- The outlet at the bottom of a chiller bath; it feeds a pump below at up to 6 L/min and also empties the bath.
- Datum: upper face of the bath's floor, on the outlet's axis. Depths go down.
- Floor: 1 mm stainless sheet with a 20.2 mm hole; the joint must be permanent and tight.
- A lift-out strainer hangs in the outlet: 16.4 mm across, 8 mm deep, with a 28 mm rim that lies on the floor.
- Foam below the floor leaves a passage 30 mm across.
- A shelf from 21 to 22.2 mm deep has a 20 mm hole for it.
- Below the shelf: silicone hose, 10 mm bore, 16 outside, with a worm clip.
- Water or ethanol, -20 to +20 °C. 2,000 a year.

The spigot must be wide at the top for the strainer and narrow at the shelf, so it is a stepped round body, turned from 304 bar and welded to the floor.

Its 20 mm neck fills the hole and ends flush with the floor, so it adds no rim that would hold liquid back when the bath is emptied. A 24 mm shoulder bears on the floor from below and sets the height. A well 17 mm across and 9 deep gives the strainer 0.3 mm of play a side and 1 mm underneath. Its bottom slopes by 20° to the 8 mm bore.

The 24 mm body stops 17 mm down, 4 mm above the shelf. From there a 12 mm stem goes through the shelf's hole. The barb starts 23 mm down, just below the shelf, and is 22 mm long with a 12 mm bead, so hose and clip are reached from underneath.

CAD program (build123d, mm):

```python
"""Suction spigot."""

import math
from build123d import *

FRONT = Plane.XZ
CUT = Mode.SUBTRACT
SKIN = 1
BARB_L = 22
BORE = 8
STEM_D = 12
SPIGOT_L = 45


def turned(*profile):
    """A round body from its (radius, z) profile."""
    with BuildPart() as body:
        with BuildSketch(FRONT):
            Polygon(*profile, align=None)
        revolve(axis=Axis.Z)
    return body.part


def barb(tip, way):
    """Profile of a single-bead barb for hose of bore 10, from its tip; way is the sense of z toward its root."""
    return [(r, tip + way * s) for r, s in ((5, 0), (6, 4), (6, 5), (5.25, 7), (5.25, BARB_L))]


SUCTION_SPIGOT = [*barb(-SPIGOT_L, 1), (STEM_D / 2, BARB_L - SPIGOT_L), (STEM_D / 2, -17), (12, -17), (12, -SKIN), (10, -SKIN), (10, 0)]
STRAINER_WELL = 17, 9  # diameter, depth


def bored(outside, bore):
    return turned((bore / 2, outside[0][1]), *outside, (bore / 2, outside[-1][1]))


d, depth = STRAINER_WELL
with BuildPart() as spigot:
    add(bored(SUCTION_SPIGOT, BORE))
    add(turned((0, 0), (d / 2, 0), (d / 2, -depth), (0, -depth - d / 2 * math.tan(math.radians(20)))), mode=CUT)

result = spigot.part
```
